- Passes the drive from a steel hub to a plastic track sprocket on a mower.
- Hub: 28 mm in diameter, running through this part and standing out beyond its outer face.
- Sprocket: lies flat against the inner face and is held by four M6 screws, equally spaced on a 72 mm circle. Round each screw it offers a raised seat 13 mm across.
- Torque: 45 N m at peak, in both directions.
- Side push: 330 N at the ground, 113 mm below the axis.
- Wet soil and grass.
- 600 a year, from a shop without press tools.

Torque is the easy part: 45 N m on a 36 mm radius puts 313 N on each screw. The side push matters more. It tilts the sprocket with 37 N m, which puts about 520 N on one screw. Toward the machine it also draws the sprocket straight off the flange, with 83 N more on each screw, so a screw can pull with about 600 N on its lobe.

I cut the flange by laser from 4.76 mm mild steel, which welds readily to the hub. Where a lobe leaves the middle it is 24 mm wide. With the screw 12 mm further out, it bends at about 80 MPa.

Four lobes are enough, because the load arrives only at the screws; they need about half the steel of a full disc. Each lobe's 12 mm radius covers the sprocket's raised seat completely. The inner corners are rounded to 8 mm. The bore is 28.2 mm, so the flange slips over the hub. It is welded on the outer face only, which leaves the inner one flat for the sprocket.

The part in build123d (millimetres):

```python
"""Hub flange."""

from math import cos, radians, sin
from build123d import *

T_LINK = 4.76
CLEAR = {3: 3.4, 4: 4.5, 5: 5.5, 6: 6.6, 8: 9, 10: 11}  # clearance holes
HUB_D = 28
HUB_BOLT_R = 36
HUB_BOLT_TURN = 61
HUB_LOBE_R = 12


def polar(radius, angle):
    return radius * cos(radians(angle)), radius * sin(radians(angle))


def circles(plane, holes):
    """(u, v, diameter) on a plane."""
    with BuildSketch(plane) as sketch:
        for u, v, d in holes:
            with Locations((u, v)):
                Circle(d / 2)
    return sketch.sketch


def hub_bolts():
    return [polar(HUB_BOLT_R, HUB_BOLT_TURN + 90 * k) for k in range(4)]


with BuildPart() as flange:
    with BuildSketch() as star:
        Circle(HUB_D / 2 + 10)
        for k in (0, 90):
            SlotCenterToCenter(2 * HUB_BOLT_R, 2 * HUB_LOBE_R, rotation=HUB_BOLT_TURN + k)
        fillet([v for v in star.vertices() if Vector(v).length < HUB_BOLT_R - 6], 8)
    extrude(amount=T_LINK)
    extrude(circles(Plane.XY, [(0, 0, HUB_D + 0.2)] + [(x, y, CLEAR[6]) for x, y in hub_bolts()]), T_LINK, mode=Mode.SUBTRACT)

result = flange.part
```
